This part links a robot's shoulder shaft to the servo that lifts the arm sideways. It turns with the shaft. Datum: the centre of the arm's ball-shaped shoulder.

- Shaft flange: 91 mm inboard, 44 mm across, with a 20 mm pilot, four M4 threads on a 32 mm circle, and two 5 mm dowels, 34 mm apart, standing 7 mm proud. Two 3 mm leads leave its 14 mm bore.
- Servo: axis fore and aft through the datum; 17 mm long outboard of it and 45 mm inboard, 34 mm high, 41 mm deep. Four M3 case screws, two at each end face. A 20 mm horn at each end, 53 mm over both, turns the ball.
- The ball is hollow, 52 mm inside radius, and slotted 49.4 mm wide from the armpit over its top so that it can lift 70°. A separate hood closes the slot above; no finger may enter from below.
- A loose sleeve, 72 mm bore, and a hood over the servo are screwed to this part.
- Torque at peak 12 N m from the shaft and 8 N m from the servo; a visitor may hang 100 N on the ball.
- The servo must be replaceable. 240 a year.

Flange, servo pocket and finger guard lie within 111 mm of each other, with undercuts between them. Sintered PA12 makes them in one piece.

Torque goes through the dowels: 12 N m / 34 mm = 353 N each. Nylon doesn't shrink exactly as planned, so one seat is reamed round and the other milled as a 5 × 5.4 mm radial slot. It guides across the radius, where the force acts, and gives along it. The four screws hold against the hanging load and the servo's torque, 100 N × 91 mm + 8 N m = 17.1 N m. Tilting about the flange's lower edge, that pulls with 233 N on each of the upper two.

The pocket opens outboard. The servo slides in tail first through a flared mouth, between 3 mm walls, and a channel beneath it takes both leads.

Below the servo runs a curved band of 51 mm radius, 1 mm inside the ball. It keeps the slot closed as the arm lifts. A 71.6 mm barrel outboard of the flange carries the sleeve with 0.2 mm of play all round.

The part in build123d (millimetres):

```python
"""Shoulder stub. Turns with the shoulder's shaft and holds the lift servo inside the ball. A band under the servo closes the armpit as the arm lifts."""

import math
from build123d import *

SIDES = (-1, 1)  # the robot faces -y: its right, then its left
CUT, KEEP = Mode.SUBTRACT, Mode.INTERSECT
CLEAR = {3: 3.4, 4: 4.5, 5: 5.5, 6: 6.6, 8: 9}  # clearance holes for metric screws
PILOT = 2.3  # for 2.9 mm tapping screws in nylon
LEAD_IN = 0.5
BEAM_X = 90
SHAFT_BORE = 14
HUB_FACE = 67
HUB_PCD = 32
HUB_PILOT = 20
HUB_GRIP = 5.5
DOWEL, DOWEL_PCD, HUB_T = (5, 14), 34, 7  # two dowels carry the torque from the hub into the nylon
DOWEL_DEPTH, DOWEL_SLOT = DOWEL[1] - HUB_T + 3, 5.4  # in the nylon: depth of the cut for both seats, which goes right through the 6 mm floor, and length of the second along the line of the dowels
HUB_RECESS = (HUB_PILOT / 2 + 0.1, 2.3)  # radius and depth of the nylon's pilot bore
BIG = dict(nose=17, tail=45, w=34, h=41, horn=26.5, disc=5.7, screws=(-30, 11))
HORN_D = 20
FORK_T = 3
HEAD_SINK = 1
PLAY = 0.2
SKIN_T = 2
SHOULDER = (248, 16, 1140)
BALL_R = 54
STUB_D = 76
HOOD = dict(r=BALL_R - SKIN_T - 1, t=2.5, end=20, low=-24, screw=26)  # it fills the ball's slot over the whole lift
SLEEVE = dict(start=-74, screw=-67, back=10, barrel=-50)  # along the stub from the ball's centre


def block(xs, ys, zs, mode=Mode.ADD):
    add(Solid.make_box(*(abs(b - a) for a, b in (xs, ys, zs)), Plane((min(xs), min(ys), min(zs)))), mode=mode)


def rods(starts, way, d, length, mode=Mode.ADD):
    add([Solid.make_cylinder(d / 2, length, Plane(tuple(start), z_dir=way)) for start in starts], mode=mode)


def bores(starts, way, d, length):
    rods(starts, way, d, length, CUT)


def turned(profile, mode=Mode.ADD):
    """Revolves (radius, z) corners about z."""
    add(Solid.revolve(Face(Wire.make_polygon([(r, 0, z) for r, z in profile])), 360, Axis.Z), mode=mode)


def prism(face, plane, length, mode=Mode.ADD):
    add(Solid.extrude(plane * face, plane.z_dir * length), mode=mode)


def span(size):
    return -size / 2, size / 2


def circle(pcd, z=0, first=45, count=4, at=(0, 0)):
    return [(at[0] + pcd / 2 * math.cos(a), at[1] + pcd / 2 * math.sin(a), z) for a in (math.radians(first + 360 * k / count) for k in range(count))]


def aim(at, way):
    """A place whose z points that way."""
    return Location(Plane(tuple(at), z_dir=way))


def lead_ins(starts, way, d):
    """Chamfers the mouths of bores that run that way."""
    add([Solid.make_cone(d / 2 + LEAD_IN, d / 2 - LEAD_IN, 2 * LEAD_IN, Plane(tuple(start), z_dir=way)) for start in starts], mode=CUT)


UP = Vector(0, 0, 1)
DOWN = Vector(0, 0, -1)
Y = Vector(0, 1, 0)


def slot_face(length, width, middle=0):
    with BuildSketch() as sketch, Locations((0, middle)):
        SlotOverall(length, width, rotation=90)
    return sketch.face()


SERVO_ACROSS = Rot(90, 0, 0)  # in the shoulder: axis along y, tail toward the trunk
STUB_FOOT = BEAM_X + HUB_FACE - SHOULDER[0]


def case_screws(size):
    u, v = size["screws"]
    return [aim((u, side * v, end * (size["h"] / 2 + PLAY + FORK_T - HEAD_SINK)), UP * end) for end in SIDES for side in SIDES]


def servo_pocket(size, place, mouth):
    """A pocket that the servo enters tail first through a flared mouth, with slots for its horns and holes for its screws."""
    w, h = size["w"] + 2 * PLAY, size["h"] + 2 * PLAY
    with BuildPart() as pocket:
        for x, flare in ((mouth - 1, 0), (mouth + 0.5, 3)):
            with BuildSketch(Plane.YZ.offset(x)):
                Rectangle(w + flare, h + flare)
        loft(ruled=True)
        block((-size["tail"] - PLAY, 60), span(w), span(h))
        rods([(0, 0, -30)], UP, HORN_D + 2, 60)
        block((0, 60), span(HORN_D + 2), span(60))
        rods([(size["screws"][0], side * size["screws"][1], -30) for side in SIDES], UP, CLEAR[3], 60)
        for seat in case_screws(size):
            rods([seat.position], Plane(seat).z_dir, 6.6, 4)
    add(place * pocket.part, mode=CUT)


def hub_dowels(z=0):
    return circle(DOWEL_PCD, z, 90, 2)


def hub_holes(place, grip):
    """Pilot, cable bore, a reamed hole and a radial slot for the dowels, and four M4 holes for a drive's hub, with room for the flanged heads above."""
    (hole, slot), (r, deep) = hub_dowels(), HUB_RECESS
    with BuildPart() as holes:
        turned([(0, 0), (r + LEAD_IN, 0), (r, LEAD_IN), (r, deep), (SHAFT_BORE / 2, deep), (SHAFT_BORE / 2, 60), (0, 60)])
        rods(circle(HUB_PCD), UP, CLEAR[4], grip)
        rods(circle(HUB_PCD, grip), UP, 10.2, 60 - grip)
        rods([hole], UP, DOWEL[0], DOWEL_DEPTH)
        prism(slot_face(DOWEL_SLOT, DOWEL[0]), Plane(slot), DOWEL_DEPTH)
        extrude(Plane(slot) * slot_face(DOWEL_SLOT + 2 * LEAD_IN, DOWEL[0] + 2 * LEAD_IN), amount=2 * LEAD_IN, taper=45)
    add(place * holes.part, mode=CUT)
    lead_ins([(place * Pos(hole)).position], Plane(place).z_dir, DOWEL[0])


FORK_HALF, FORK_HIGH = (BIG[key] / 2 + PLAY + FORK_T for key in ("h", "w"))
STUB_HUB = Pos(STUB_FOOT, 0, 0) * Rot(0, 90, 0)
HOOD_SCREWS = [aim((0, end * FORK_HALF, HOOD["screw"]), Y * end) for end in SIDES]
SLEEVE_SCREW = Pos(SLEEVE["screw"], 0, STUB_D / 2)

half, high, r, end = FORK_HALF, FORK_HIGH, STUB_D / 2 - SKIN_T - PLAY, HOOD["end"]
length = SLEEVE["barrel"] - STUB_FOOT
with BuildPart() as barrel:
    turned([(0, 0), (23, 0), (23, 7), (r - 1, 11), (r, 12), (r, length), (r - SKIN_T, length), (r - SKIN_T, 13.5), (21, 9.5), (21, 6), (0, 6)])
with BuildPart() as hollow:
    Sphere(HOOD["r"] - HOOD["t"], rotation=(90, 90, 0))
    for side in SIDES:  # two struts above the band's free end
        block((end - HOOD["t"], 60), (side * 8, side * 60), span(120), CUT)
with BuildPart() as band:
    Sphere(HOOD["r"], rotation=(90, 90, 0))
    add(hollow.part, mode=CUT)
    block((-60, end), (-half, half), (-60, 1 - high), KEEP)
with BuildPart() as piece:
    add(STUB_HUB * barrel.part)
    block((STUB_FOOT + 8.5, end), (-half, half), (-high, high))
    add(band.part)
    block(span(10), span(BIG["h"]), (high, HOOD["screw"] + 5))
    rods([(SLEEVE["screw"], 0, high - 1)], UP, 8, r - high)
    servo_pocket(BIG, SERVO_ACROSS, end)
    block((STUB_FOOT + 6, -BIG["tail"] + 1), span(BIG["h"] - 2), span(BIG["w"] + 2 * PLAY), CUT)
    block((-BIG["tail"] - 16, end), span(12), (-high - 2, 0), CUT)  # both leads lie under the servo
    hub_holes(STUB_HUB, HUB_GRIP)
    bores([HOOD_SCREWS[0].position], Y, PILOT, 2 * half)
    bores([SLEEVE_SCREW.position], DOWN, PILOT, 11)

result = piece.part
```
